A sleeve is needed to join a corrugated suction hose to the outlet spigot of a pool cleaner, by hand and without clamps. From the sleeve's lower end, the spigot tapers from 39.2 mm in diameter to 37.6 mm over 33 mm. It carries a ring 0.5 mm proud and 2.6 mm wide, centred 10 mm short of its end. The hose, cut off on the crest of a rib, comes in from the other side: 41 mm over its ribs, 34.4 mm in its valleys, 6.2 mm pitch, with a bore of about 32 mm that should run on without a step. The joint must hold 22 kPa of suction and a 40 N pull when the cleaner is lifted out, in sun and chlorinated water. Plan for 20,000 a year.

Both ends hold by squeeze and shallow catches, so the sleeve is a soft TPE moulding, 45 mm across and 63 mm long. Each bore is 0.3 mm a side smaller than what it takes.

The lower bore follows the spigot's taper and has a groove for its ring. The upper bore is 27 mm deep, and two ribs, 1.3 mm high, stand in the hose's valleys, so a pull has to shear past them and not only overcome friction. A 2 mm shoulder between the bores stops the hose. Its opening of 32.4 mm matches the hose's bore and leaves no ledge to catch leaves.

The two mould cores meet at that shoulder, and ribs and groove are shallow enough to strip off them. The hold at 40 N is to be tested, wet.

The part in build123d (millimetres):

```python
"""Cuff. Soft sleeve: its taper grips the spigot and its ring, and its upper bore the hose's first ribs."""

from build123d import *

SPIGOT_ROOT_D, SPIGOT_TIP_D, SPIGOT_TOP = 40, 37.6, 68  # taper for a 38 mm (1 1/2 in) pool vacuum cuff
SPIGOT_RING_Z, SPIGOT_RING_H, SPIGOT_RING_W = 58, 0.5, 2.6  # keeps the cuff on
CUFF_D, CUFF_LOW, CUFF_L, CUFF_SEAT, CUFF_GRIP = 45, 35, 63, 36, 0.3
CUFF_RIB = 1.3  # two of them stand in the hose's valleys
HOSE_D, HOSE_ROOT_D, HOSE_WALL, HOSE_PITCH = 41, 34.4, 1, 6.2


def outline(*points):
    """A closed outline; a third number rounds that corner."""
    with BuildSketch() as sketch:
        with BuildLine():
            Polyline([p[:2] for p in points], close=True)
        make_face()
        for p in points:
            if len(p) > 2:
                fillet(sketch.vertices().sort_by_distance((*p[:2], 0))[0], p[2])
    return sketch.sketch


def spigot_r(z):
    return (SPIGOT_ROOT_D + (SPIGOT_TIP_D - SPIGOT_ROOT_D) * (z - 17) / (SPIGOT_TOP - 17)) / 2


def spigot_ring(less=0.0):
    """The ring on the spigot, from its upper foot down."""
    return [(spigot_r(SPIGOT_RING_Z + SPIGOT_RING_W * k) + h - less, SPIGOT_RING_Z + SPIGOT_RING_W * k) for k, h in ((0.5, 0), (0.08, SPIGOT_RING_H), (-0.08, SPIGOT_RING_H), (-0.5, 0))]


r, hose, stop = CUFF_D / 2, HOSE_D / 2 - CUFF_GRIP, HOSE_ROOT_D / 2 - HOSE_WALL
taper = lambda z: spigot_r(CUFF_LOW + z) - CUFF_GRIP
ribs = [(hose - h, CUFF_SEAT + HOSE_PITCH * (k + share)) for k in (2, 1) for share, h in ((0.8, 0), (0.64, CUFF_RIB), (0.36, CUFF_RIB), (0.2, 0))]
groove = [(at, z - CUFF_LOW) for at, z in spigot_ring(CUFF_GRIP)]
with BuildPart() as cuff:
    revolve(Plane.XZ * outline((taper(0) + 0.8, 0), (r - 0.3, 0, 0.8), (r + 0.3, CUFF_L), (hose + 1, CUFF_L), (hose + 0.1, CUFF_L - 2), *ribs, (hose - 0.1, CUFF_SEAT), (stop, CUFF_SEAT),
                               (stop, CUFF_SEAT - 2), (taper(CUFF_SEAT - 2), CUFF_SEAT - 2), *groove, (taper(2), 2)), Axis.Z)

result = cuff.part
```
